Three of these locate a wafer pod on a tool's steel pins, so we need 60,000 a year, all alike. Heights are from the plane of the pins' feet; lengths are along the groove from its centre.

Each pin is 12 mm across, 13 mm high and domed, and stands 12 or 14 mm from the centre. SEMI E57 asks for a 90 degree V with its apex at 14.5 mm. The pod's shell offers two bosses at ±34.5 mm, facing down at height 11, each with a spigot 6.85 mm across. Base posts clamp from below at height 8, with screws through the spigots. The base has an opening of 54 × 30 mm; there is room up to height 20.

The worst pin load is about 110 N. The pod lands slightly off and must slide home without shedding dust, and static must drain to the pins.

Every landing rubs this part on steel, so it is carbon-filled PEEK, which wears slowly and carries charge to the pins. Each flank takes 110/(2 × cos 45°) = 78 N.

The V is 24 mm wide at its mouth and about 48 mm long, so it catches a pin that arrives to one side. Its outside follows the flanks, which keeps the wall an even 2.8 mm and avoids sink under the running faces. The 53 × 29 mm skirt clears the base's opening by at least 0.5 mm all round.

Two ears, 3 mm thick, fill the space between boss and post. One has a 7 mm round hole that locates the groove. The other has a slot 0.8 mm longer, so small errors in spigot spacing cannot strain the part. The tool parts across the skirt's ends, level with the ears' undersides, then follows the ends' sloping edges down and runs along the sides 1.5 mm above the mouth. The gate is on one side, away from the flanks. Upright end faces, with up to 9.5 mm of draw, would scuff as the tool opens. So the ends lean in by 1 degree both above and below the parting, which takes less than 0.2 mm off each.

CAD program (FreeCAD, mm):

```python
"""Coupling groove; z = 0 is 1.5 mm above the plane of the pins' feet, which lies at DATUM."""

import FreeCAD as App
import Part
from FreeCAD import Vector


def symmetric(*half):
    """A whole outline from its right half."""
    return [*half, *((-x, y) for x, y in reversed(half) if x)]


def slot(x, separation, width, z):
    """A slot's face along X, from its middle and the distance between its arcs' centres."""
    r = width / 2
    x0, x1 = x - separation / 2, x + separation / 2
    outline = [
        Part.LineSegment(Vector(x0, -r, z), Vector(x1, -r, z)),
        Part.Arc(Vector(x1, -r, z), Vector(x1 + r, 0, z), Vector(x1, r, z)),
        Part.LineSegment(Vector(x1, r, z), Vector(x0, r, z)),
        Part.Arc(Vector(x0, r, z), Vector(x0 - r, 0, z), Vector(x0, -r, z)),
    ]
    return Part.Face(Part.Wire([edge.toShape() for edge in outline]))


DATUM = -1.5
GROOVE_APEX = DATUM + 14.5
GROOVE_L, GROOVE_SKIRT, GROOVE_Z, GROOVE_TOP = 48, (53, 29), GROOVE_APEX - 12, GROOVE_APEX + 3
GROOVE_EAR = 34.5
GROOVE_EAR_W = 13
GROOVE_EAR_Z = (6.5, 9.5)
SPIGOT_HOLE = 7
SLOPE = 0.0175  # 1 degree of draft


def make_groove():
    # A 90 degree V for one coupling pin; its ears, one with a hole and one with a slot, are clamped on the shell's spigots
    length, width = GROOVE_SKIRT
    outline = symmetric((width / 2, GROOVE_Z), (width / 2, GROOVE_Z + 1.5), (1, GROOVE_TOP))
    points = [Vector(-length / 2, y, z) for y, z in outline]
    body = Part.Face(Part.makePolygon(points + points[:1])).extrude(Vector(length, 0, 0))

    z, top = GROOVE_EAR_Z
    # The skirt's ends lean in above and below the tool's parting, which is level with the ears' undersides
    side = symmetric((length / 2 - (z - GROOVE_Z) * SLOPE, GROOVE_Z), (length / 2, z), (length / 2 - (GROOVE_TOP - z) * SLOPE, GROOVE_TOP))
    points = [Vector(x, -width, height) for x, height in side]
    body = body.common(Part.Face(Part.makePolygon(points + points[:1])).extrude(Vector(0, 2 * width, 0)))
    up = Vector(0, 0, top - z)
    ears = slot(0, 2 * GROOVE_EAR, GROOVE_EAR_W, z).extrude(up)
    ears = ears.cut(Part.makeCylinder(SPIGOT_HOLE / 2, top - z, Vector(GROOVE_EAR, 0, z)))
    ears = ears.cut(slot(-GROOVE_EAR, 0.8, SPIGOT_HOLE, z).extrude(up))
    groove = body.fuse(ears).removeSplitter()

    sections = []
    for z in (GROOVE_Z, GROOVE_APEX - 0.3):
        x, y = (GROOVE_L - z / 20) / 2, GROOVE_APEX - z
        corners = [Vector(-x, -y, z), Vector(x, -y, z), Vector(x, y, z), Vector(-x, y, z)]
        sections.append(Part.makePolygon(corners + corners[:1]))
    return groove.cut(Part.makeLoft(sections, True))


result = make_groove()
Part.show(result)
```
